A 42.5 kg patrol robot rolls on rubber tyres of 180 mm bore and 62 mm width when fitted, stretched on and bonded, and this part joins one tyre to its driven axle. Measured outward from the end of a 25 mm sleeve on the axle, against which the part is clamped, the 20 mm axle seat ends at 27.5 mm, a 6 mm key, 22 mm long and 2.5 mm proud, is centred at 13 mm, and the tyre runs from -28 to 34 mm; an end cap presses from outside and centres itself in the bore, while a still bearing housing, 48 mm across, ends at -3 mm. The drive gives up to 16 N m, a wheel carries 104 N with jolts to three times that, and 400 are needed a year.

The bearing housing reaches into the wheel, so the web has to sit outboard of it. I put a 4 mm web 15 to 19 mm out from the sleeve and leave the inner side open.

A sand casting in A356 gives hub, web and rim in one piece, and 400 a year justify the pattern. The walls have 1.5° of draft and fillets of 2.5 to 3 mm, and the rim is 3 mm thick at its edges. Six 46 mm holes lighten the web and leave 10 mm between them. Tread, bore and hub ends are turned.

The hub is 40 mm across and 30 mm long, 2.5 mm past the axle's end, so the cap clamps the hub and not the axle. At 16 N m the key pushes with 1,600 N on about 16 x 2.5 mm, or 40 MPa, which the casting bears. The keyway is broached. Tumbling and powder coat finish it. Bore, keyway and hub ends are masked from the powder, since 0.06 to 0.1 mm of it would keep the hub off its seat and creep under the cap's clamping; the tread is masked too, for the tyre's bond.

The part in FreeCAD (millimetres):

```python
"""Rim. z runs outward along the axle; the end of the sleeve, where the hub begins, lies at z = 48."""

import math
import FreeCAD as App
import Part
from FreeCAD import Vector

LEAD_IN = 0.5
TYRE_FROM = 20
TYRE_TO = 82
RIM_D, RIM_WALL, WEB_FROM, WEB_TO = 180, 3, 63, 67
WEB_HOLES, WEB_HOLE_D, WEB_HOLE_R = 6, 46, 56
HUB_D = 40
HUB_FROM = 48
HUB_TO = 78
AXLE_D = 20
WHEEL_KEY = 6
WHEEL_KEY_TOP = 12.8


def tan(degrees):
    return math.tan(math.radians(degrees))


def polar(r, degrees):
    return r * math.cos(math.radians(degrees)), r * math.sin(math.radians(degrees))


def outline(points):
    """A closed face in the XZ plane through corners (x, z), (x, z, radius) or (x, z, -chamfer)."""
    flat, corners = [Vector(p[0], 0, p[1]) for p in points], []
    for k, p in enumerate(flat):
        size = points[k][2] if len(points[k]) > 2 else 0
        a, b = (flat[k - 1] - p).normalize(), (flat[(k + 1) % len(flat)] - p).normalize()
        half = a.getAngle(b) / 2
        leg = size / math.tan(half) if size > 0 else -size
        middle = p + (a + b).normalize() * (size / math.sin(half) - size) if size > 0 else None
        corners.append((p + a * leg, middle, p + b * leg))
    edges = []
    for (_, _, last), (start, middle, end) in zip(corners[-1:] + corners, corners):
        if (start - last).Length > 1e-6:
            edges.append(Part.LineSegment(last, start).toShape())
        if middle is not None:
            edges.append(Part.Arc(start, middle, end).toShape())
        elif (end - start).Length > 1e-6:
            edges.append(Part.LineSegment(start, end).toShape())
    return Part.Face(Part.Wire(edges))


def turn(profile):
    """Revolves (radius, z) corners about z."""
    return outline(profile).revolve(Vector(0, 0, 0), Vector(0, 0, 1), 360)


RIM_FROM, RIM_TO, RIM_DRAFT = TYRE_FROM + 1, TYRE_TO - 1, 1.5


def rim_profile():
    """The rim's section."""
    d, inside, out, hub = tan(RIM_DRAFT), RIM_D / 2 - RIM_WALL, RIM_D / 2, HUB_D / 2
    tread = [(out, RIM_FROM, -1), (out, RIM_TO, -1)]
    bore = [(AXLE_D / 2, HUB_TO, -LEAD_IN), (AXLE_D / 2, HUB_FROM, -LEAD_IN)]
    return [(hub, HUB_FROM), (hub + (WEB_FROM - HUB_FROM) * d, WEB_FROM, 3), (inside - (WEB_FROM - RIM_FROM) * d, WEB_FROM, 3), (inside, RIM_FROM), *tread,
            (inside, RIM_TO), (inside - (RIM_TO - WEB_TO) * d, WEB_TO, 3), (hub + (HUB_TO - WEB_TO) * d, WEB_TO, 2.5), (hub, HUB_TO), *bore]


def rim_body():
    body = turn(rim_profile())
    for k in range(WEB_HOLES):
        x, y = polar(WEB_HOLE_R, 360 / WEB_HOLES * k)
        body = body.cut(Part.makeCone(WEB_HOLE_D / 2, WEB_HOLE_D / 2 + 0.2, WEB_TO - WEB_FROM, Vector(x, y, WEB_FROM)))
    return body


keyway = Part.makeBox(WHEEL_KEY_TOP, WHEEL_KEY, HUB_TO - HUB_FROM, Vector(0, -WHEEL_KEY / 2, HUB_FROM))
rim = rim_body().cut(keyway)

result = rim
Part.show(result)
```
